Output shaft of a waterproof car servo. Height 0 is the floor it stands on.

- Bushes: 6 mm bore, heights 0 to 2.5 and 12.8 to 15.3. Rubber seal on the shaft from 15.3 to 16.5.
- Driven by a hardened pinion: 14 teeth, module 0.4, 20°, shift +0.4, 11.2 mm away, heights 6.3 to 9.3. Walls leave radius 8.8.
- On the pinion's axis turn wheels of radius 7.98 (heights 2.7 to 3.9) and 7.64 (9.3 to 12.5).
- Horn: standard 25-tooth spline, 5.9 mm, M2.5 screw, above the case top at 17.4.
- Travel ±90°, ended by two fixed shoulders from height 9.6 up, outside radius 5. Their faces lie 1.25 mm from the shaft's axis, toward the pinion.
- An angle sensor's 3 mm shaft enters from below to height 4; its coupler needs a keyed hole.
- 0.37 N m at stall, with 37 N sideways at height 19.4.
- 100,000 a year.

Wheel, spline, stop and keyed hole in one piece would take many set-ups from bar, so it is metal injection moulded in 420 stainless. It is then tapped, hardened and ground on both journals. The steel resists rust where the seal wets it, and hardening suits the 44 N mesh (0.37 N m at the wheel's pitch radius of 8.4 mm).

The centres give 42 teeth, with a shift of -0.4 to match the pinion. The wheel is 3 mm thick and 17.28 mm across.

The journals are 5.98 mm. Between wheel and upper bush a 6.7 mm collar takes upward thrust, with 0.2 mm of end play. It clears the 7.64 mm wheel by 0.21 mm.

A lug 2.5 mm across at radius 5.9 meets the shoulders at 90°. The flatted recess below is 4.6 x 4 mm and 10 mm deep. It takes the coupler and cores out the shaft.

The spline ends at height 21 with a tapered nose for the horn. Its M2.5 thread is 6 mm deep.

The model, in build123d:

```python
"""Output gear."""

import math
from build123d import *

STEP_R = 0.2
DRAFT = 0.55
LEAD_IN = 0.2
SHIFT, PRESSURE_ANGLE, ROOT_FILLET = 0.4, 20, 0.35  # the fillet is a share of the module
OUTPUT_WHEEL = (0.4, 42, -SHIFT, 0.04)
LUG_D, LUG_R, LUG_H = 2.5, 5.9, 2.8  # stop lug on the output wheel
BUSH_BORE = 6
JOURNAL_PLAY = 0.02
JOURNAL_D, COLLAR_D = BUSH_BORE - JOURNAL_PLAY, 6.7
OUTPUT_WHEEL_Z, OUTPUT_WHEEL_H, COLLAR_TOP = 6, 3, 12.6
OUTPUT_H, SPLINE_Z, SPLINE_NOSE = 21, 17, (5, 0.6)  # nose: diameter and height of the lead-in
SPLINE_TEETH, SPLINE_D, SPLINE_ROOT_D, SPLINE_LAND = 25, 5.9, 5.3, 0.1  # standard 25-tooth servo spline
HORN_THREAD, HORN_PITCH, HORN_DEPTH, HORN_DRILL_DEPTH = 2.5, 0.45, 6, 7.5  # M2.5
RECESS, RECESS_DEPTH, RECESS_DRAFT = (4.6, 4), 10, 0.3  # diameter x flats; it cores the shaft and takes the coupler


def level(z):
    return Plane.XY.offset(z)


def disc(z, x, r, y=0):
    with BuildSketch(level(z)) as outline:
        with Locations((x, y)):
            Circle(r)
    return outline.sketch


def tip_d(gear):
    module, count, shift, _ = gear
    return module * (count + 2 + 2 * shift)


def teeth(z, gear, thinner=0, deeper=0):
    """An involute spur gear with rounded roots, and one tooth on +x."""
    module, count, shift, thinning = gear
    alpha = math.radians(PRESSURE_ANGLE)
    pitch_r, tip_r = module * count / 2, tip_d(gear) / 2
    base_r, root_r = pitch_r * math.cos(alpha), tip_r - 2.25 * module - deeper
    involute = lambda a: math.tan(a) - a
    at_pitch = (module * (math.pi / 2 + 2 * shift * math.tan(alpha)) - thinning - thinner) / (2 * pitch_r)
    half = lambda r: at_pitch + involute(alpha) - involute(math.acos(min(base_r / r, 1)))
    polar = lambda r, a: (r * math.cos(a), r * math.sin(a))
    fillet_r = ROOT_FILLET * module
    fillet_angle = math.asin(fillet_r / (root_r + fillet_r))
    neck_r = (root_r + fillet_r) * math.cos(fillet_angle)
    foot_r = base_r if base_r > neck_r + 0.1 * module else neck_r
    toe = half(foot_r) + fillet_angle
    flank = (foot_r, (foot_r + tip_r) / 2, tip_r)
    step = 2 * math.pi / count
    with BuildLine() as tooth:
        for s in (-1, 1):
            ThreePointArc(*(polar(r, s * half(r)) for r in flank))
            if foot_r > neck_r:
                Line(polar(neck_r, s * half(foot_r)), polar(foot_r, s * half(foot_r)))
            RadiusArc(polar(neck_r, s * half(foot_r)), polar(root_r, s * toe), s * fillet_r)
        ThreePointArc(*(polar(tip_r, s * half(tip_r)) for s in (-1, 0, 1)))
        ThreePointArc(polar(root_r, toe), polar(root_r, step / 2), polar(root_r, step - toe))
    with BuildSketch(level(z)) as outline:
        add(Face(Wire([edge.rotate(Axis.Z, 360 * k / count) for k in range(count) for edge in tooth.edges()])))
    return outline.sketch


def serration(z):
    """The spline's straight-sided teeth, with a land at tip and root."""
    step, tip, root = 360 / SPLINE_TEETH, SPLINE_D / 2, SPLINE_ROOT_D / 2
    land = math.degrees(SPLINE_LAND / SPLINE_D)
    tooth = ((root, land - step / 2), (tip, -land), (tip, land), (root, step / 2 - land))
    with BuildSketch(level(z)) as outline:
        Polygon(*(Vector(r, 0).rotate(Axis.Z, k * step + turn) for k in range(SPLINE_TEETH) for r, turn in tooth), align=None)
    return outline.sketch


def flatted(z, size, grow=0):
    """A circle with two flats."""
    d, flats = (s + grow for s in size)
    with BuildSketch(level(z)) as outline:
        Circle(d / 2)
        Rectangle(2 * d, flats, mode=Mode.INTERSECT)
    return outline.sketch


def section(*points):
    """Half of a round piece as (radius, height), to revolve about z."""
    with BuildSketch(Plane.XZ) as outline:
        Polygon(*points, align=None)
    return outline.sketch


def plateau(outline, height, draft):
    """A drafted step with a rounded outer edge."""
    with BuildPart() as step:
        extrude(outline, height, taper=draft)
        fillet(step.edges().group_by(Axis.Z)[-1 if height > 0 else 0], STEP_R)
    return step.part


journal, spline, nose = JOURNAL_D / 2, SPLINE_D / 2, SPLINE_NOSE[0] / 2
wheel_top = OUTPUT_WHEEL_Z + OUTPUT_WHEEL_H
with BuildPart() as gear:
    # Spline with its lead-in
    extrude(serration(SPLINE_Z), OUTPUT_H - SPLINE_Z)
    slope = (spline - nose) / SPLINE_NOSE[1]
    revolve(section((nose, OUTPUT_H), (nose + 2 * slope, OUTPUT_H - 2), (nose + 2 * slope, OUTPUT_H)), Axis.Z, mode=Mode.SUBTRACT)
    # Lower journal, thrust collar, upper journal, wheel
    revolve(section((0, 0), (journal - LEAD_IN, 0), (journal, LEAD_IN), (journal, wheel_top), (COLLAR_D / 2, wheel_top), (COLLAR_D / 2, COLLAR_TOP),
                    (journal, COLLAR_TOP), (journal, SPLINE_Z - LEAD_IN), (spline - 0.02, SPLINE_Z), (0, SPLINE_Z)), Axis.Z)
    extrude(teeth(OUTPUT_WHEEL_Z, OUTPUT_WHEEL), OUTPUT_WHEEL_H)
    # Stop lug, horn screw, recess for the coupler
    add(plateau(disc(wheel_top, LUG_R, LUG_D / 2), LUG_H, DRAFT))
    extrude(disc(OUTPUT_H, 0, HORN_THREAD / 2), -HORN_DEPTH, mode=Mode.SUBTRACT)
    extrude(disc(OUTPUT_H, 0, (HORN_THREAD - HORN_PITCH) / 2), -HORN_DRILL_DEPTH, mode=Mode.SUBTRACT)
    extrude(flatted(0, RECESS), RECESS_DEPTH, taper=RECESS_DRAFT, mode=Mode.SUBTRACT)

result = gear.part
```
